Ampoules stand on an adjustable post inside a turning chuck, and some of them break. This part holds the post and keeps glass and liquid out of the spindle below.

- Datum: the steel face on which the part stands, z = 0.
- Chuck bore: 40 mm. The jaws slide across it from z = 59 mm upward.
- Post: nylon M6 screw, 50 mm long. Its top is normally at z = 73 mm and must go down to 58 and up to 79 mm.
- Load: a 3 kg container on the post.
- Speed: up to 60 r/min.
- Exposure: water, drugs in solution, alcohol, sharp glass.
- With the jaws wide open, the operator must be able to lift the part out by hand, empty it and wash it.
- Needed: 100 a year.

I make a plug with a well in its top. Acetal resists water and alcohol, is light to lift out, and slides in the steel bore without scratching it. At this number it is turned from rod, with outside, well and thread cut in one chucking so that the post stands central.

The body is 39.7 mm in diameter and 58 mm high, which leaves 1 mm under the jaws. The well is 33 mm wide and 20 mm deep and collects shards and spills round the post.

The M6 thread runs 31 mm down from the well's floor at z = 38. At its lowest the post ends at z = 8, just inside the thread; at its highest it still has 9 mm of engagement. The core hole stops 5 mm above the foot, so liquid cannot run through.

A groove of 36.5 mm takes an O-ring of 2 mm cord. In the 40 mm bore it has 1.75 mm of room, so it seals. The post serves as the handle. At its lowest it is level with the rim and gives no grip, so it is first screwed up by its screwdriver slot to z = 79 mm, 21 mm above the rim. Broken glass lies round it: the operator pulls it with pliers or wears cut-resistant gloves.

CAD program (OpenSCAD, mm):

```openscad
// Sample rest. Stands on the platter and catches shards and spills; with the jaws wide open it is drawn out by its post.

$fn = 96;
eps = 0.01;

EDGE = 0.5;
RIM_Z = 168;
DECK_T = 12;
DECK_Z = RIM_Z + DECK_T;
NECK_GAP = 4.5;
PLATTER_T = 10;
ADAPTER_T = 12;
PLATTER_Z = DECK_Z + NECK_GAP;
ADAPTER_Z = PLATTER_Z + PLATTER_T;
CHUCK_Z = ADAPTER_Z + ADAPTER_T;
DISC_SPIGOT_H = 4;
CHUCK_H = 65;
CHUCK_BORE = 40;
SLOT_DEEP = 14;
REST_Z = ADAPTER_Z + DISC_SPIGOT_H;
REST_D = CHUCK_BORE - 0.3;
REST_H = CHUCK_Z + CHUCK_H - SLOT_DEEP - 1 - REST_Z;
WELL_D = 33;
WELL_DEEP = 20;
REST_GROOVE_D = 36.5;
REST_GROOVE = [REST_H - 6, REST_H - 3];
POST_THREAD = 6;
POST_PITCH = 1;
POST_TAP_DRILL = 5;
POST_TAP = 31;
FOOT_CHAMFER = 1;
WELL_CHAMFER = 2;

module drill(diameter, depth) {
    translate([0, 0, -depth])
        cylinder(d = diameter, h = depth + eps);
}

// A thread, with its core hole two pitches deeper.
module tap_blind(size, pitch, tap_drill, depth) {
    drill(tap_drill, depth + 2 * pitch);
    drill(size, depth);
}

// Half section about Z.
module section() {
    r = REST_D / 2;
    groove_r = REST_GROOVE_D / 2;
    well_r = WELL_D / 2;
    low = REST_GROOVE[0];
    high = REST_GROOVE[1];

    polygon([
        [0, 0],
        [r - FOOT_CHAMFER, 0],
        [r, FOOT_CHAMFER],
        [r, low],
        [groove_r, low],
        [groove_r, high],
        [r, high],
        [r, REST_H - EDGE],
        [r - EDGE, REST_H],
        [well_r + WELL_CHAMFER, REST_H],
        [well_r, REST_H - WELL_CHAMFER],
        [well_r, REST_H - WELL_DEEP],
        [0, REST_H - WELL_DEEP]
    ]);
}

module rest() {
    difference() {
        rotate_extrude() section();
        translate([0, 0, REST_H - WELL_DEEP])
            tap_blind(POST_THREAD, POST_PITCH, POST_TAP_DRILL, POST_TAP);
    }
}

rest();
```
